Each lower header of an aluminium cooling coil is a tube of 60 mm outside diameter with a 2.4 mm wall, closed at both ends. Design the closure: four per unit, 4,000 a year.

A 22.2 mm aluminium feed pipe runs the whole length of the header and passes through both closures, so it is supported at each end. Inside, the coil's flat tubes come in from one side and stop 9 mm short of the header's axis. The pipe must touch neither them nor the header's wall. Where it runs is otherwise up to you. At each end of the coil a 2 mm steel sheet reaches round the closure, right where it meets the header, in a cut-out of 60.4 mm diameter. The joints to header and pipe are permanent and tight to refrigerant, and the closure has to survive 65 bar before bursting. It works cold and wet.

A pipe on the header's axis would reach 11.1 mm towards the flat tubes, which end at 9 mm, so it has to move aside. I set the hole 10 mm off centre, away from the tubes. That leaves 7.9 mm to their ends and 6.5 mm to the header's inner wall.

The cap is a plain disc of 60 mm, the header's own diameter, so the two edges meet for a TIG weld all round. The steel sheet leaves only 0.2 mm round this joint, so the weld must go right through the header's wall and its bead be dressed flush before the sheet goes on. The pipe's hole is 22.4 mm, close enough to weld without a wide gap.

Pressure sets the thickness. The header's 2.4 mm wall is too thin to clamp the disc's edge. Treated as a solid disc that rests freely on it, a 6 mm cap sees 1.24 x 6.5 x (27.6 / 6)² = 171 MPa at 65 bar. 5052 softened by welding breaks at about 190 MPa, so there is little to spare. At 3 mm that would be four times as much, beyond what 5052 bears. The hole weakens the disc and the welded pipe props it, so a burst test has to confirm the margin.

The alloy is 5052-H32, which welds well and resists damp. Laser cutting makes disc and hole in one pass.

The model, in OpenSCAD:

```openscad
// Feed cap.

$fn = 96;

HEADER_D = 60;
CAP_T = 6;
CAP_OFF = 10;
LIQUID_D = 22.2;

pipe_d = LIQUID_D;

eps = 0.01;

module cap() {
    difference() {
        cylinder(d = HEADER_D, h = CAP_T);
        if (pipe_d > 0)
            translate([CAP_OFF, 0, -eps])
                cylinder(d = pipe_d + 0.2, h = CAP_T + 2 * eps);
    }
}

cap();
```
